An inductive sensor looks through this closed front cap, which also positions its ferrite core and circuit board. Distances are from the metal barrel's front end.

- Barrel: seat 14.6 mm across and 5 mm deep. The cap must stop against the end face and hold before resin is poured.
- Ahead of the barrel: 10 mm of length at most; nuts of 16.92 mm minor diameter must pass over.
- Core: 12.4 mm across with 2% scatter, 5.9 mm long, its front 8.7 mm ahead. Two opposite slots, 3.1 mm wide, start 3.7 mm from the axis and run its full length. A notch across its back from slot to slot, 1.2 mm wide and 0.5 mm deep, takes the board's front edge.
- Board: 12.7 mm wide, 1 mm thick, in line with those slots, its front edge 3.3 mm ahead. Hold its edges.
- Core and board slide in from behind; resin must then flow round the core.
- The wall before the core must not shield a magnetic field and costs sensing range.
- Coolant, -25 to +70 °C. Yearly need: 100,000.

A non-metal is required, and at 100,000 a year a mould pays. Glass-filled PBT takes up little water and keeps its size. The face is 0.8 mm thick, so little range is lost.

Everything inside follows the pull. Six ribs stand on a 12.7 mm circle, which a core 2% oversize, 12.65 mm, still enters; resin flows between them. Two pairs of guides do two jobs. Each pair is 2.8 mm wide outside and keys the core's 3.1 mm slot. The 1.05 mm groove between them takes the board's edge and widens with half a degree of draft, so the board starts easily. The guides hold it over about 7.6 mm.

The outside grows from about 16.5 mm at the face to 16.8 mm at the shoulder, which still passes the nuts. The 4.5 mm skirt is 14.68 mm across. Six small crush ribs reach 14.8 mm and flatten in the seat, so the grip depends less on tolerances.

The model, in build123d:

```python
"""Sensing cap. Z runs back from the sensing face at 0; the barrel's front end is at Z = CAP_L."""

from math import radians, tan
from build123d import *

BORE_D = 14
SEAT_D = 14.6
CAP_D, CAP_L, CAP_EDGE, DRAFT = 16.8, 9.5, 0.4, 1
FACE_T, CAP_BORE, FIT_DRAFT = 0.8, 12.9, 0.5
RIBS, RIB_W, RIB_L, CORE_PLAY = 6, 0.8, 7, 0.3
GUIDE_W, GROOVE_W, GROOVE_SPAN = 2.8, 1.05, 10.8  # guides for the board's edges
CAP_SKIRT_L, LEAD_L, LEAD_IN, CORNER_R = 4.5, 0.5, 0.15, 0.3
PRESS, CRUSH, CRUSH_D, CRUSH_L = 0.08, 0.2, 0.5, 3.5  # oversize of the skirt and of its crush ribs
CORE_D = 12.4
UP = (Align.CENTER, Align.CENTER, Align.MIN)


def lean(length, angle=DRAFT):
    return length * tan(radians(angle))


shoulder, bore, mouth = CAP_D / 2, CAP_BORE / 2, CAP_L + CAP_SKIRT_L
skirt = (SEAT_D + PRESS) / 2
with BuildPart() as cap:
    with BuildSketch(Plane.XZ) as profile:
        Polygon((0, 0), (shoulder - lean(CAP_L), 0), (shoulder, CAP_L), (skirt, CAP_L),
                (skirt - lean(CAP_SKIRT_L, FIT_DRAFT), mouth - LEAD_L), (skirt - LEAD_IN, mouth),
                (bore + lean(mouth, FIT_DRAFT), mouth), (bore, FACE_T), (0, FACE_T), align=None)
        fillet(profile.vertices().group_by(Axis.Y)[0].sort_by(Axis.X)[-1], CAP_EDGE)
        fillet(profile.vertices().sort_by_distance((bore, FACE_T))[0], CORNER_R)
    revolve(axis=Axis.Z)
    with BuildSketch(Plane.XY.offset(FACE_T)):  # two pairs of guides key the core by its slots and take the board's edges
        with GridLocations((BORE_D + GROOVE_SPAN) / 2, (GUIDE_W + GROOVE_W) / 2, 2, 2):
            Rectangle((BORE_D - GROOVE_SPAN) / 2, (GUIDE_W - GROOVE_W) / 2)
    extrude(amount=mouth - FACE_T - LEAD_IN, taper=FIT_DRAFT)
    with Locations((0, 0, FACE_T)), PolarLocations((CORE_D + CORE_PLAY + RIB_W) / 2, RIBS, 180 / RIBS):
        Cone(RIB_W / 2, RIB_W / 2 - lean(RIB_L, FIT_DRAFT), RIB_L, align=UP)  # ribs centre the core and let resin pass
    with Locations((0, 0, CAP_L)), PolarLocations((SEAT_D + CRUSH - CRUSH_D) / 2, RIBS, 180 / RIBS):
        Cone(CRUSH_D / 2, CRUSH_D / 2 - lean(CRUSH_L), CRUSH_L, align=UP)  # the barrel's seat flattens these

result = cap.part
```
